Contact for the cap of an LR44 cell in a shaking toy, 80 mA running and 0.2 A at the start. It must not lose touch at 140 Hz.

Measure from the seat on which it is fixed, at the axis of a plastic stud 1.5 mm across that stands there. The stud's end is melted over to a head 3.2 mm wide. The cell's axis is vertical and 9.8 mm away. Its cap, 8.6 mm across, lies 1.6 mm below the seat with the tallest cell and 2.0 mm below with the shortest. The way down to it is a slot 3.9 mm wide, which begins 2.3 mm from the stud. The cell is pushed up from below.

A wire, 0.6 mm over its sleeve, is soldered on at the side. Quantity: 500,000 a year.

Both cell heights must get a firm push, so the leaf is long and soft. It is nickel-plated spring steel, 0.2 mm thick and 3.2 mm wide, stamped and bent in a progressive die.

From the foot the leaf bends down by 17 degrees and runs about 8 mm, to just past the middle of the cap. Free, it reaches 2.4 mm below the seat. That is 0.8 mm of preload on the tallest cell and 0.4 mm on the shortest. With about 9 mm of free length it gives 1.8 N/mm, so 1.4 N and 0.7 N. The bending stress is 1.4 x 9 / 0.021, about 600 MPa, which spring steel bears.

At the cap the strip bends up again by 40 degrees, so a smooth bend touches the cell and not a cut edge. The foot, 4.2 x 4.4 mm, has a 1.6 mm hole for the stud, and a side tag with a 0.8 mm hole for the wire.

The part in CadQuery (millimetres):

```python
"""Minus contact."""

import math
import cadquery as cq

WALL = 1.2
RIB = 1.0
BELLY = -7
FLOOR = BELLY + WALL
CELL_H = 5.4
CELL_TOP = FLOOR + CELL_H
ROOF_UNDER = CELL_TOP + 0.6
ROOF = ROOF_UNDER + RIB
STRIP_T, STRIP_R, LEAF_W, FOOT_W, FOOT_L, FOOT_R, TAG_L, TAG_W, TAG_HOLE_D = 0.2, 0.8, 3.2, 4.4, 4.2, 0.4, 2.2, 2, 0.8
STUD_HOLE_D = 1.6
TAG_HOLE_Y = FOOT_W / 2 + TAG_L / 2
MINUS_TAG = -1
MINUS_SEAT = ROOF
LEAF_ROOT = 2.4
LEAF_TIP = 1.6
MINUS_BENDS = (-17, 40)
PRELOAD = 0.8
MINUS_LEAF = (MINUS_SEAT - CELL_TOP + PRELOAD - (2 * STRIP_R + STRIP_T) * (1 - math.cos(math.radians(MINUS_BENDS[0])))) / math.sin(math.radians(-MINUS_BENDS[0]))


def contact_foot(side):
    """The flat part of a contact, about its stud's hole: the foot, and at that side a tag with a hole for the wire."""
    tag = (
        cq.Workplane("XY")
        .box(TAG_W, 2 * TAG_L, STRIP_T, centered=(True, True, False))
        .edges("|Z").fillet(FOOT_R)
        .translate((0, side * FOOT_W / 2, 0))
    )
    return (
        cq.Workplane("XY")
        .box(FOOT_L, FOOT_W, STRIP_T, centered=(True, True, False))
        .edges("|Z").fillet(FOOT_R)
        .union(tag)
        .faces(">Z").workplane(origin=(0, 0, 0))
        .hole(STUD_HOLE_D)
        .pushPoints([(0, side * TAG_HOLE_Y)])
        .hole(TAG_HOLE_D)
    )


def bend(radius, start, end):
    """The step from end to end of an arc that turns from one heading to another."""
    chord = 2 * radius * math.sin(math.radians(abs(end - start) / 2))
    heading = math.radians((start + end) / 2)
    return (chord * math.cos(heading), chord * math.sin(heading))


leaf = MINUS_LEAF
side = MINUS_TAG
slope = MINUS_BENDS[0]
tip = slope + MINUS_BENDS[1]
root = FOOT_L / 2 - RIB / 2

# The leaf's side view: out along the underside, back along the top
spring = (
    cq.Workplane("XZ")
    .moveTo(root, 0)
    .lineTo(LEAF_ROOT, 0)
    .tangentArcPoint(bend(STRIP_R, 0, slope))
    .polarLine(leaf, slope)
    .tangentArcPoint(bend(STRIP_R + STRIP_T, slope, tip))
    .polarLine(LEAF_TIP, tip)
    .polarLine(STRIP_T, tip + 90)
    .polarLine(LEAF_TIP, tip + 180)
    .tangentArcPoint(bend(STRIP_R, tip + 180, slope + 180))
    .polarLine(leaf, slope + 180)
    .tangentArcPoint(bend(STRIP_R + STRIP_T, slope + 180, 180))
    .lineTo(root, STRIP_T)
    .close()
    .extrude(LEAF_W / 2, both=True)
)

result = contact_foot(side).union(spring)
```
